Ten right-hand lower side skins a year are needed for a one-seat pod used outdoors. Taking the ground under the front axle as datum, with y forward and x to the right, the skin fills the space between a nose panel that starts at y = 2, a tail that starts at −562 and a window above z = 636.75, and stays 100 mm off the ground. A 460 mm tyre turns about y = 0, z = 230 with its outer face at x = 358; its housing, 250 mm in outside radius about z = 234, ends at x = 330 with a foam collar that presses on the skin's inside. The nose's half of the wheel arch stands out to x = 375. A light strip 403.8 x 12.8 mm sits at y = −286, z = 595, and four bonded standoffs hold the panel.

I form this skin from 4 mm ABS on a one-sided mould and rout its edges, which suits ten a year. Bare ABS turns brittle in sunlight, so the skin is painted white.

The wheel decides the shape. The arch is cut to 245 mm radius, at least 13 mm clear of the tyre, yet 5 mm smaller than the housing, so the skin hides most of the housing's edge and gives the foam collar something to press on. Round the cut a lip stands up to 16 mm proud. Over the top it carries the skin out past the tyre's face at x = 358. It also meets the nose's lip and stiffens an edge that would otherwise flap.

The lip has a 20 mm outer radius and a 12 mm blend. Together these use up the whole step, so no upright wall is left to grip the mould.

The seams to nose and tail are 4 mm. A slot with round ends takes the light strip, and the standoffs need no holes.

CAD program (FreeCAD, mm):

```python
"""Side panel."""

import math
import FreeCAD as App
import Part
from FreeCAD import Vector

SKIRT_Z = 102
BELT_Z = 636
PANEL_T = 4
SEAM = 1.5
DOOR_GAP = 4
FRONT_R, SIDE_R, REAR_R, WIDEST_Y = 1150, 5000, 1000, -95  # crowns of the plan
LOWER_ROWS = [(90, 327, 296, -793, 80, 170), (265, 345, 298, -810, 80, 185), (440, 358, 299, -823, 85, 205), (615, 366, 299, -829, 92, 220)]
SHOULDER_ROW, SHOULDER_R = (645, 359, 289, -820, 100, 220), 40
DOOR_FRONT_Y, DOOR_REAR_Y = 0, -560
ARCH_Y, ARCH_Z, ARCH_R = 2, 236, 245
LIP_X, LIP_R, LIP_EDGE, LIP_BLEND, LIP_DEPTH, LIP_LEAN = 358, 268, 20, 12, 130, 4
SIDE_LIP_TOE = 2.5
STRIP_Y, STRIP_Z, STRIP_L, STRIP_H = -286, 595, 404, 13


def corner_centre(half, end, crown, radius):
    """Centre of the right-hand corner between the side and the nose (crown > 0) or the tail (crown < 0)."""
    a, b = Vector(0, end - crown, 0), Vector(half - SIDE_R, WIDEST_Y, 0)
    ra, rb, apart = abs(crown) - radius, SIDE_R - radius, (b - a).Length
    along, way = (ra**2 - rb**2 + apart**2) / (2 * apart), (b - a).normalize()
    across = Vector(-way.y, way.x, 0) * math.sqrt(ra**2 - along**2)
    return max((a + way * along + across * k for k in (1, -1)), key=lambda p: p.y * crown)


def plan(row, inset=0):
    """A level section of the body: four crowned sides and four round corners."""
    z, half, nose, tail, front_r, rear_r = row
    flank = Vector(half - SIDE_R, WIDEST_Y, 0)
    points = []
    for end, crown, radius in ((nose, FRONT_R, front_r), (tail, -REAR_R, rear_r)):
        centre = corner_centre(half, end, crown, radius)
        ways = [(centre - Vector(0, end - crown, 0)).normalize(), (centre - flank).normalize()]
        points.append([centre + way * (radius - inset) for way in (ways[0], (ways[0] + ways[1]).normalize(), ways[1])])
    middle = flank + ((points[0][2] + points[1][2]) * 0.5 - flank).normalize() * (SIDE_R - inset)
    right = [*points[0], middle, *points[1][::-1]]
    ring = [*right, Vector(0, tail + inset, 0), *(Vector(-p.x, p.y, 0) for p in right[::-1]), Vector(0, nose - inset, 0), right[0]]
    ring = [p + Vector(0, 0, z) for p in ring]
    return Part.Wire([Part.Arc(*ring[k:k + 3]).toShape() for k in range(0, 16, 2)])


def arch(radius, centre_y=ARCH_Y, centre_z=ARCH_Z, foot_z=0):
    """Side view (y, z) of a wheel arch: a half circle on two legs."""
    front = Vector(centre_y + radius, centre_z, 0)
    top = Vector(centre_y, centre_z + radius, 0)
    rear = Vector(centre_y - radius, centre_z, 0)
    legs = Part.makePolygon([rear, Vector(centre_y - radius, foot_z, 0), Vector(centre_y + radius, foot_z, 0), front])
    return Part.Face(Part.Wire([Part.Arc(front, top, rear).toShape(), *legs.Edges]))


def lip_plane(inset=0):
    """The face of the right wheel arch's lip, which leans out at the top."""
    normal = Vector(1, -math.tan(math.radians(SIDE_LIP_TOE)), -math.tan(math.radians(LIP_LEAN))).normalize()
    across = Vector(0, 0, 1).cross(normal).normalize()
    turn = App.Rotation(across, normal.cross(across), normal, "ZXY")
    return App.Placement(Vector(LIP_X, ARCH_Y, ARCH_Z) - normal * inset, turn)


def region(x=(-500, 500), y=(-1000, 500), z=(0, 1700)):
    return Part.makeBox(x[1] - x[0], y[1] - y[0], z[1] - z[0], Vector(x[0], y[0], z[0]))


# The right flank between the rear corner and the front seam
FLANK = region(x=(-100, 500), y=(-600, 20))


def lower_body(inset=0):
    """The flank under the belt as one solid, or the room inside a wall of that thickness."""
    lower = Part.makeLoft([plan(row, inset) for row in LOWER_ROWS], True, False, False, 8)
    shoulder = Part.makeLoft([plan(LOWER_ROWS[-1], inset), plan(SHOULDER_ROW, 1.04 * inset)], True)
    body = lower.fuse(shoulder).common(FLANK)
    edges = [e for e in body.Edges if abs(e.CenterOfMass.z - LOWER_ROWS[-1][0]) < 1]
    return body.makeFillet(SHOULDER_R - inset, edges)


def lipped_body(inset=0):
    """The same with the wheel arch's lip."""
    plane = lip_plane(inset)
    face = arch(LIP_R - inset, 0, 0, -ARCH_Z)
    face.Placement = plane
    lip = face.extrude(plane.Rotation.multVec(Vector(0, 0, -LIP_DEPTH)))
    rim = max(lip.Faces, key=lambda f: f.CenterOfMass.x).Edges
    lip = lip.makeFillet(LIP_EDGE - inset, sorted(rim, key=lambda e: e.CenterOfMass.z)[1:])

    body = lower_body(inset).fuse(lip.common(FLANK)).removeSplitter()
    # The lip meets the largest curved face of the flank
    skin = max((f for f in body.Faces if isinstance(f.Surface, Part.BSplineSurface)), key=lambda f: f.Area)
    edges = [
        e for e in skin.Edges
        if SKIRT_Z < e.CenterOfMass.z < ARCH_Z + LIP_R
        and FLANK.BoundBox.YMin + 1 < e.CenterOfMass.y < FLANK.BoundBox.YMax - 1
    ]
    return body.makeFillet(LIP_BLEND + inset, edges)


SIDE_VIEW = App.Placement(Vector(0, 0, 0), App.Rotation(Vector(1, 1, 1), 120))  # x along y, y along z
LOWER_Z = (SKIRT_Z, BELT_Z - SEAM / 2)
DOOR_Y = (DOOR_REAR_Y + DOOR_GAP / 2, DOOR_FRONT_Y - DOOR_GAP / 2)


def lower_panel(room, openings):
    """A piece of the lower skin: the wall within a box, less the wheel arches and its openings."""
    panel = room
    for face in (arch(ARCH_R), openings):
        face.Placement = SIDE_VIEW
        panel = panel.cut(face.extrude(Vector(1000, 0, 0)))
    return panel.common(lipped_body(0)).cut(lipped_body(PANEL_T))


def strip_opening():
    r = STRIP_H / 2
    y0, y1 = STRIP_Y - STRIP_L / 2 + r, STRIP_Y + STRIP_L / 2 - r
    z0, z1 = STRIP_Z - r, STRIP_Z + r
    return Part.Face(Part.Wire([
        Part.LineSegment(Vector(y0, z0, 0), Vector(y1, z0, 0)).toShape(),
        Part.Arc(Vector(y1, z0, 0), Vector(y1 + r, STRIP_Z, 0), Vector(y1, z1, 0)).toShape(),
        Part.LineSegment(Vector(y1, z1, 0), Vector(y0, z1, 0)).toShape(),
        Part.Arc(Vector(y0, z1, 0), Vector(y0 - r, STRIP_Z, 0), Vector(y0, z0, 0)).toShape(),
    ]))


def make_side_panel():
    """This panel is fixed; its seams repeat those of the door on the pod's left side, hence the DOOR names."""
    return lower_panel(region(x=(0, 500), y=DOOR_Y, z=LOWER_Z), strip_opening())


result = make_side_panel()
Part.show(result)
```
